In a fuel tank, a sprung strut stands on the floor and hangs from the lid by this part, which lets it swing for fitting and slide as the floor moves. Origin: the hinge pin's axis, x down the strut, z along the pin.

- 4 mm pin. Tower slot 9.7 mm wide at the pin; its mouth, at x 15, spans y ±10 and stops the swing at 0 and 20 degrees toward -y.
- Return spring, 5.5 mm inside, pressing along x at (-5.5, -5.3) with 23 N.
- Strut rod, acetal, 17 mm, axis at y 38.5. Extended, it ends at x 56. Its flat, 7 mm from the axis, starts at x 75 and faces 36 degrees from z toward +y. A 3.05 mm keyway, 5.95 mm from the axis, lies a quarter turn on, toward -y, and ends at x 150.
- Strut spring, 20.7 mm inside, seated at x 110. Stroke 40 mm.
- Floor push 40 N, up to 56 mm beside the pin.
- Fuel. 40,000 a year.

A hinge, a crank, a sliding guide and a latch in one piece call for moulded acetal. The rod is acetal too, a pair that rubs and wears more than acetal on steel, but it slides only slowly and a little, as the floor moves. The tool parts through the sleeve's axis. The arm is 9.3 mm thick, to run in the slot, and pocketed from both sides to a 2 mm web. One flank lies flat on the tower's mouth at the working end of the swing; the other meets the mouth's edge at the fitting end.

The sleeve is 60 mm long, 3.5 rod diameters, so an off-centre push on the foot doesn't jam it. Its bore is 17.25 mm at x 75 and widens both ways by 0.6 degrees, so that two cores can draw. A 2.8 mm key ends at x 110 and meets the end of the keyway after 40 mm.

The latch is a tongue 20 mm long and about 1.9 mm thick. Its barb reaches 1.25 mm past the rod's surface, so assembly strains it by 1.5 x 1.9 x 1.25 / 20² = 0.9%. A spigot centres the strut spring and a tapered peg the return spring.

The model, in FreeCAD:

```python
"""Link."""

import FreeCAD as App
import Part
from FreeCAD import Vector
from math import cos, degrees, radians, sin, tan

DRAFT, WALL, PLAY = 0.6, 2, 0.25
TOWER_W = 24
TOWER_X = 64
HINGE_X = 49
RIVET_HOLE = 4.2
LINK_T, EYE_R, CRANK = 9.3, 5.5, 38.5
SWING = 20
RETURN_D = 7.5
HEEL_Y, PEG_D, PEG_L = -5.3, 5, 3  # the return spring's line beside the pin, and the pegs in its ends
SLEEVE_D, SLEEVE_X0, SLEEVE_X1 = 21, 53, 110
LATCH_X, LATCH_L, LATCH_Y = 75, 20, (2.6, 7)
ROLL = -36  # of the strut rod, with its flat and keyway, about its axis
ROD_D = 17
SEAT_D = 24
FLAT_Z = 7
KEY_W = 2.8
KEY_R = 6.2
SPIGOT_D = 20.2
SPIGOT_L = 3
SLEEVE_TIP = SLEEVE_X1 + SPIGOT_L


def tapered(outline, radii, height, taper):
    """A prism up from the XY plane that narrows by taper; the outline runs counterclockwise, with a radius per corner."""
    axis = Vector(0, 0, 1)
    inset = height * tan(radians(taper))
    points = [Vector(x, y, 0) for x, y in outline]
    low, high, faces = [], [], []  # low and high hold the start, middle and end of each corner
    for before, p, after, radius in zip(points[-1:] + points[:-1], points, points[1:] + points[:1], radii):
        n = axis.cross(p - before).normalize()
        m = axis.cross(after - p).normalize()
        side = 1 if n.cross(m).z > 0 else -1
        bisector = (n + m) * (1 / (1 + n.dot(m)))
        centre = p + bisector * (side * radius)
        sharp = side > 0 and radius == 0  # inner corners open into a cone even without a radius
        for depth, z, ring in ((0, 0, low), (inset, height, high)):
            lift = Vector(0, 0, z)
            if sharp:
                ring.append([p + bisector * depth + lift] * 3)
            else:
                reach = depth - side * radius
                ring.append([centre + d * reach + lift for d in (n, (n + m).normalize(), m)])
        if not sharp:
            k = 0 if side > 0 else 2
            slant = Part.makeLine(low[-1][k], high[-1][k])
            faces += slant.revolve(centre, axis, degrees(n.getAngle(m))).Faces

    for i in range(len(points)):
        a, b = low[i - 1][2], low[i][0]
        c, d = high[i][0], high[i - 1][2]
        faces.append(Part.Face(Part.makePolygon([a, b, c, d, a])))
    for ring in (low, high):
        edges = []
        for i, (start, middle, end) in enumerate(ring):
            edges.append(Part.makeLine(ring[i - 1][2], start))
            if start != end:
                edges.append(Part.Arc(start, middle, end).toShape())
        faces.append(Part.Face(Part.Wire(edges)))
    return Part.Solid(Part.Shell(faces))


def sleeve_bore(end):
    """The sleeve's bore from its waist at the latch to one end."""
    r = (ROD_D + PLAY) / 2
    length = abs(end - LATCH_X)
    return Part.makeCone(
        r, r + length * tan(radians(DRAFT)), length, Vector(LATCH_X, CRANK, 0), Vector(end - LATCH_X, 0, 0)
    )


def latch_slot(grow, z):
    """The outline of the slot around the latch's tongue at height z, widened by grow on every side."""
    x0, x1 = -5 - grow, LATCH_L + grow
    y0, y1 = LATCH_Y[0] - 1.2 - grow, LATCH_Y[1] + 1.7 + grow
    t0, t1 = LATCH_Y[0] + grow, LATCH_Y[1] - grow
    points = [(x0, y0), (x1, y0), (x1, t0), (grow, t0), (grow, t1), (x1, t1), (x1, y1), (x0, y1)]
    return Part.makePolygon([Vector(LATCH_X + x, CRANK + y, z) for x, y in points + points[:1]])


def on_sleeve(part):
    """A part drawn about the x axis, rolled and moved to the sleeve."""
    return part.rotated(Vector(0, 0, 0), Vector(1, 0, 0), ROLL).translated(Vector(0, CRANK, 0))


mouth_x, mouth_y = TOWER_X - HINGE_X, TOWER_W / 2 - WALL  # the tower's mouth stops the swing both ways
swing, draft = radians(SWING), radians(DRAFT)
swung = (mouth_x * cos(swing) + mouth_y * sin(swing), mouth_x * sin(swing) - mouth_y * cos(swing))
bore, r, heel = (ROD_D + PLAY) / 2, SLEEVE_D / 2, HEEL_Y - RETURN_D / 2

# Cranked arm, pocketed from both sides
outline = [
    (-EYE_R, heel), (WALL - EYE_R, heel), (-2.5, -EYE_R), (2, -EYE_R), swung, (53, 0), (83, 17), (89.5, CRANK - 11),
    (SLEEVE_X1 - 7, CRANK - 11), (SLEEVE_X1 - 7, CRANK - 7), (56, CRANK - 7), (55, CRANK - 11), (36, 15.5),
    (mouth_x, mouth_y + WALL), (mouth_x, mouth_y), (mouth_x - 5 * cos(draft), mouth_y - 5 * sin(draft)),
    (2, EYE_R), (-EYE_R, EYE_R),
]
rounded = {(-EYE_R, EYE_R): EYE_R - 0.5, (53, 0): 30}
arm = tapered(outline, [rounded.get(p, 0) for p in outline], LINK_T / 2, DRAFT)
link = arm.fuse(arm.mirror(Vector(0, 0, 0), Vector(0, 0, 1)))

pockets = []
for corners in (
    [(6, -3), (37, 0.2), (17, 8.3), (11, 7.8), (6, 5)],
    [(41, 1), (41, 16.3), (37, 13.6), (18, 10.2)],
    [(43, 0.9), (52, 2.6), (73, 13.7), (73, 26), (56.5, 26), (43, 17.7)],
    [(75, 14.8), (81.5, 18.5), (86.5, 26), (75, 26)],
):
    pocket = tapered(corners, [0.8] * len(corners), (LINK_T - WALL) / 2, 1)
    mirrored = pocket.mirror(Vector(0, 0, 0), Vector(0, 0, 1))
    pockets += [pocket.translated(Vector(0, 0, -LINK_T / 2)), mirrored.translated(Vector(0, 0, LINK_T / 2))]
link = link.cut(pockets)

# peg for the return spring
peg = Part.makeCone(
    PEG_D / 2, PEG_D / 2 - PEG_L * tan(radians(20)), PEG_L, Vector(0.2 - EYE_R, HEEL_Y, 0), Vector(-1, 0, 0)
)
link = link.fuse(peg)

# Guide sleeve with a collar at each end
profile = [
    (SLEEVE_X0, 0), (SLEEVE_TIP, 0), (SLEEVE_TIP, SPIGOT_D / 2), (SLEEVE_X1, SPIGOT_D / 2),
    (SLEEVE_X1, SEAT_D / 2), (SLEEVE_X1 - 8, SEAT_D / 2), (SLEEVE_X1 - 9, r), (LATCH_X - 6, r),
    (LATCH_X - 6, r + 0.5), (SLEEVE_X0 + 0.5, r + 0.5), (SLEEVE_X0, r),
]
sleeve = Part.Face(Part.makePolygon([Vector(x, CRANK + y, 0) for x, y in profile + profile[:1]]))
sleeve = sleeve.revolve(Vector(0, CRANK, 0), Vector(1, 0, 0), 360)
link = link.fuse(sleeve).cut(sleeve_bore(SLEEVE_X0)).cut(sleeve_bore(SLEEVE_TIP))

# key
key = Part.makeBox(
    SLEEVE_X1 - SLEEVE_X0 - 3, bore + 1 - KEY_R, KEY_W, Vector(SLEEVE_X0 + 3, -bore - 1, -KEY_W / 2)
)
link = link.fuse(on_sleeve(key))

# Latch: a tongue with a barb inside and a lifting pad outside
profile = [
    (0, FLAT_Z + PLAY), (1.5, FLAT_Z + PLAY), (6, bore + 0.3), (7, r - 0.5), (4, r + 1.2), (0, r + 1.2),
]
barb = Part.Face(Part.makePolygon([Vector(LATCH_X + x, -2, z) for x, z in profile + profile[:1]]))
barb = barb.extrude(Vector(0, 4, 0))
slot = Part.makeLoft([latch_slot(0, 2), latch_slot(r * tan(draft), 2 + r)], True, True)
link = link.fuse(on_sleeve(barb)).cut(slot)

rivet_hole = Part.makeCylinder(RIVET_HOLE / 2, LINK_T, Vector(0, 0, -LINK_T / 2))
result = link.cut(rivet_hole).removeSplitter()
Part.show(result)
```
